- Removable rear panel of a robot's connector box. All supply cables plug in here.
- Datum: the box's middle and its mounting wall. The box is 410 mm long, 306 high and 106 deep, open at the back.
- M5 threads in its top side: x ±185, 40 and 85 from the mounting wall. M5 standoffs at x ±182.5, 120 above and below the middle, 4 proud of the rim.
- A foam strip 15 wide seals the rim.
- Cables arrive through a window whose middle is 75.5 below the box's middle.
- Under the box lies the cast foot of the robot's base. Its top is 158 below the box's middle, and it reaches 28 back from the mounting wall.
- It carries three power sockets (M48 × 1.5, flange 62), a signal connector (86 × 35 cutout, M4 screws at 103 × 32), an air union M20 × 1 and an M6 earth stud.
- People push and pull heavy plugs. The hall is dusty.
- 200 a year.

Plugging in a heavy connector pushes hard on the sheet, so the panel is 3 mm DC01 with its top edge bent forward by 90 mm and its bottom edge by 80. The flanges stiffen it and reach over the box, so dust that settles on top has no open joint to fall into.

Over the flanges it is 313.2 mm high. That leaves 1.2 mm of play over the 306 mm box, enough to slide on after painting. The top flange rests on the box, so all the play lies below. There a lower flange of 90 mm would overlap the base's foot by 5 mm with only 0.8 mm between them, and a rough casting can stand 1 mm high. So the lower flange is 80 mm, and ends 5 mm short of the foot.

The power sockets and the signal connector sit in one row, 76 mm below the middle, level with the cable window. The power sockets are 70 mm apart, which leaves 8 between their flanges. The air union and earth stud sit above the row. The signal connector's four screws go into pressed-in M4 nuts.

Four screws hold the face to the standoffs and four hold the top flange. All openings are laser cut, and the exposed edges are broken by 0.4 mm.

CAD program (build123d, mm):

```python
"""Connector panel.

The origin is the middle of its outer face, 0.6 below the box's middle and 113 from the box's mounting wall.
y is up, and z points into the box. BOX_Z, PANEL_Z, SOCKET_Z and the second numbers of AIR_INLET and PANEL_STUD
are heights over the underside of the robot's base."""

from typing import NamedTuple
from build123d import *

LEAD_IN = 0.8
EDGE_BREAK = 0.4  # on the cut edges of pieces that are too large to tumble
PILOT_PLAY = 0.04
PITCH = {3: 0.5, 4: 0.7, 5: 0.8, 6: 1, 8: 1.25, 10: 1.5, 12: 1.75, 16: 2, 20: 2.5}
CLEAR = {3: 3.4, 4: 4.5, 5: 5.5, 6: 6.6, 8: 9, 10: 11, 12: 13.5, 16: 17.5, 20: 22}
X_UP = (1, 0, 0)
Y_UP = (0, 1, 0)
UP = (0, 0, 1)
DOWN = (0, 0, -1)
PILOT_H = 6
CLINCH = {4: (5.4, 7.9), 5: (6.4, 8.7)}  # self-clinching nuts: hole and body
FOAM_GAP = 4
PANEL_PLAY = 1.2


def grid(xs, ys, zs):
    return [(x, y, z) for x in xs for y in ys for z in zs]


def both(v):
    return -v, v


def facing(at, up):
    return Plane(at, z_dir=up).location


def outline(corners):
    """A polygon of (x, y) or (x, y, corner radius), as a face that looks along +z."""
    with BuildSketch() as sketch:
        Polygon(*[c[:2] for c in corners], align=None)
        for x, y, r in (c for c in corners if len(c) == 3):
            fillet(sketch.vertices().sort_by_distance((x, y, 0))[0], r)
    face = sketch.face()
    return face if face.normal_at().Z > 0 else -face


def block(xs, ys, zs):
    return Solid.make_box(xs[1] - xs[0], ys[1] - ys[0], zs[1] - zs[0], Plane((xs[0], ys[0], zs[0])))


def turned(profile):
    """A profile of (radius, z) or (radius, z, corner radius), revolved about z."""
    with BuildPart() as part:
        revolve(Plane.XZ * outline(profile), Axis.Z)
    return part.part


def tube(inside, outside, low, high):
    return turned([(inside / 2, low), (outside / 2, low), (outside / 2, high), (inside / 2, high)])


class Cut(NamedTuple):
    """A machined feature, at each of its points; up points out of the metal.
    face, spigot: the points lie on the finished face, and depth is the stock above it.
    back: the same for a face that looks away from the tool, behind a bore.
    lead: the lead-in alone, of a bore that is made from its other end.
    edge: the chamfer round a faced boss; depth is its size, and inner the angle about +x that is left out.
    flat: d wide along x, and inner long. For it and all others the points are the mouths.
    inner: the hole that is there already; for a sink, the diameter of its mouth; for a face, a spigot or a ring groove, what is left as it is.
    broken: a countersink breaks the edge of a mouth that stays open."""
    name: str
    kind: str
    up: tuple
    at: list
    d: float
    depth: float
    inner: float = 0
    broken: bool = False


def tap_drill(cut):
    """Diameter and full depth of the hole under a thread."""
    return round(cut.d - PITCH[cut.d], 1), cut.depth + 3 * PITCH[cut.d]


def spigot_radius(cut):
    return (cut.inner - PILOT_PLAY) / 2


def room_of(cut):
    """What one feature takes away, with its mouth at the origin."""
    r, h, lead = cut.d / 2, cut.depth, LEAD_IN
    if cut.kind == "flat":
        return block(both(r), both(cut.inner / 2), (-h, 0))
    if cut.kind == "back":
        return turned([(0, 0), (r, 0), (r, -h - 1), (0, -h - 1)])
    if cut.kind == "face":
        return tube(cut.inner, cut.d, 0, h + 1)
    if cut.kind == "spigot":
        s = spigot_radius(cut)
        return turned([(s, 0), (r, 0), (r, h + 1), (s - lead, h + 1), (s - lead, PILOT_H), (s, PILOT_H - lead)])
    if cut.kind == "ring":
        return tube(cut.inner, cut.d, -h, 0)
    if cut.kind == "tap":
        core, deep = tap_drill(cut)
        return turned([(0, 1), (r, 1), (r, -h), (core / 2, -h), (core / 2, -deep), (0, -deep - 0.18 * core)])
    if cut.kind == "blind":
        return turned([(0, 1), (r, 1), (r, -h), (0, -h - 0.6 * r)])
    if cut.kind == "seat":
        return turned([(0, 1), (r + lead, 1), (r + lead, 0), (r, -lead), (r, -h), (0, -h)])
    if cut.kind == "lead":
        return turned([(0, 0), (r + lead, 0), (r, -lead), (0, -lead)])
    if cut.kind == "edge":
        with BuildPart() as part:
            revolve(Rot(0, 0, cut.inner / 2 + 180 * (cut.up == DOWN)) * Plane.XZ.location * outline([(r - h - 1, 1), (r + 0.5, -h - 0.5), (r + 0.5, 1)]), Axis.Z, 360 - cut.inner)
        return part.part
    if cut.kind == "sink":
        return turned([(0, 0), (cut.inner / 2, 0), (r, r - cut.inner / 2), (r, -h), (0, -h)])
    over = 0 if cut.kind == "groove" else 1
    return turned([(0, over), (r, over), (r, -h), (0, -h)])


def machine(cuts):
    """Takes a list of features out of the part that is being built."""
    rooms = []
    for cut in cuts:
        room = room_of(cut)
        if cut.broken:
            room += turned([(0, 0), (cut.d / 2 + EDGE_BREAK, 0), (0, -cut.d / 2 - EDGE_BREAK)])
        rooms += [facing(at, cut.up) * room for at in cut.at]
    add(rooms, mode=Mode.SUBTRACT)


def rims(part, axis=Axis.Z):
    """The edges of a part's two outermost faces along an axis."""
    levels = part.faces().filter_by(axis).group_by(axis)
    return (levels[0] + levels[-1]).edges()


def nut_holes(name, up, points, size, t):
    """Holes in sheet, behind which clinch nuts are pressed in."""
    return Cut(name, "drill", up, points, CLINCH[size][0], t)


class Tray(NamedTuple):
    """Sheet on z = 0, length by width over its flanges; flanges gives the height of each side that is bent up.
    clip: cut off the two corners at -x, where they lie in the bends of another piece."""
    length: float
    width: float
    t: float
    radius: float
    flanges: dict
    clip: float = 0


def folded(tray):
    outer = tray.radius + tray.t
    reach = {side: (tray.length if "x" in side else tray.width) / 2 - outer * (side in tray.flanges) for side in ("+x", "-x", "+y", "-y")}
    xs, ys = (-reach["-x"], reach["+x"]), (-reach["-y"], reach["+y"])
    with BuildPart() as part:
        add(block(xs, ys, (0, tray.t)))
        if tray.clip:
            chamfer(part.edges().filter_by(Axis.Z).group_by(Axis.X)[0], tray.clip)
        for side, high in tray.flanges.items():
            out = Vector(*(X_UP if "x" in side else Y_UP)) * (1 if "+" in side else -1)
            along, span = (Vector(Y_UP), ys) if "x" in side else (Vector(X_UP), xs)
            ends = Plane(out * reach[side] + along * span[0], x_dir=out, z_dir=out.cross(Vector(UP)))
            with BuildSketch(ends):
                with BuildLine():
                    CenterArc((0, outer), outer, -90, 90)
                    CenterArc((0, outer), tray.radius, -90, 90)
                    Polyline((outer, outer), (outer, high), (tray.radius, high), (tray.radius, outer))
                    Line((0, 0), (0, tray.t))
                make_face()
            extrude(amount=span[1] - span[0], dir=along)
    return part.part


def channel_ends(tray):
    """The axis along the bends of a tray that has two opposite flanges."""
    return Axis.X if "+y" in tray.flanges else Axis.Y


def dressed(tray):
    """Such a tray with the edges of its ends and of its flanges' tips broken."""
    with BuildPart() as part:
        add(folded(tray))
        tips = [edge for edge in part.edges() if round(edge.center().Z, 3) in tray.flanges.values()]
        chamfer({*rims(part, channel_ends(tray)), *tips}, EDGE_BREAK)
    return part.part


BOX_L, BOX_H, BOX_DEEP, BOX_T, BOX_Z = 410, 306, 106, 3, 208
PANEL_SCREWS = (22.5, 120)
BOX_PANEL = Tray(BOX_L, BOX_H + 2 * BOX_T + PANEL_PLAY, BOX_T, 3, {"+y": 90, "-y": 80})  # the lower flange ends 5 short of the base's foot
PANEL_GAP, PANEL_Z, LID_SCREW_X, LID_SCREW_Z = BOX_DEEP + FOAM_GAP + BOX_T, BOX_Z - PANEL_PLAY / 2, 185, (40, 85)
AIR_INLET, AIR_THREAD, PANEL_STUD = (-150, 200), (20, 1), (100, 240)
SOCKET_X, SOCKET_Z, SOCKET_CUTOUT, SOCKET_SCREWS = -105, 132, (86, 35), (51.5, 16)  # a size 16 B heavy-duty connector for the signals
POWER_X = (135, 65, -5)
POWER_THREAD = (48, 1.5)
PANEL_CUTS = [
    Cut("screw holes", "drill", Y_UP, grid(both(LID_SCREW_X), [BOX_PANEL.width / 2], [PANEL_GAP - z for z in LID_SCREW_Z]), CLEAR[5], BOX_T),
    Cut("screw holes", "drill", DOWN, grid(both(BOX_L / 2 - PANEL_SCREWS[0]), [BOX_Z - PANEL_Z + y for y in both(PANEL_SCREWS[1])], [0]), CLEAR[5], BOX_T),
    Cut("air inlet", "drill", DOWN, [(AIR_INLET[0], AIR_INLET[1] - PANEL_Z, 0)], AIR_THREAD[0] + 0.5, BOX_T),
    Cut("power connectors", "drill", DOWN, grid(POWER_X, [SOCKET_Z - PANEL_Z], [0]), POWER_THREAD[0] + 0.5, BOX_T),
    Cut("earth stud", "drill", UP, [(PANEL_STUD[0], PANEL_STUD[1] - PANEL_Z, BOX_T)], 6, BOX_T),
    nut_holes("connector screws", DOWN, grid([SOCKET_X + s for s in both(SOCKET_SCREWS[0])], [SOCKET_Z - PANEL_Z + s for s in both(SOCKET_SCREWS[1])], [0]), 4, BOX_T),
]

with BuildPart() as part:
    add(dressed(BOX_PANEL))
    with BuildSketch():
        with Locations((SOCKET_X, SOCKET_Z - PANEL_Z)):
            RectangleRounded(*SOCKET_CUTOUT, 3)
    extrude(amount=BOX_T, mode=Mode.SUBTRACT)
    machine(PANEL_CUTS)

result = part.part
```
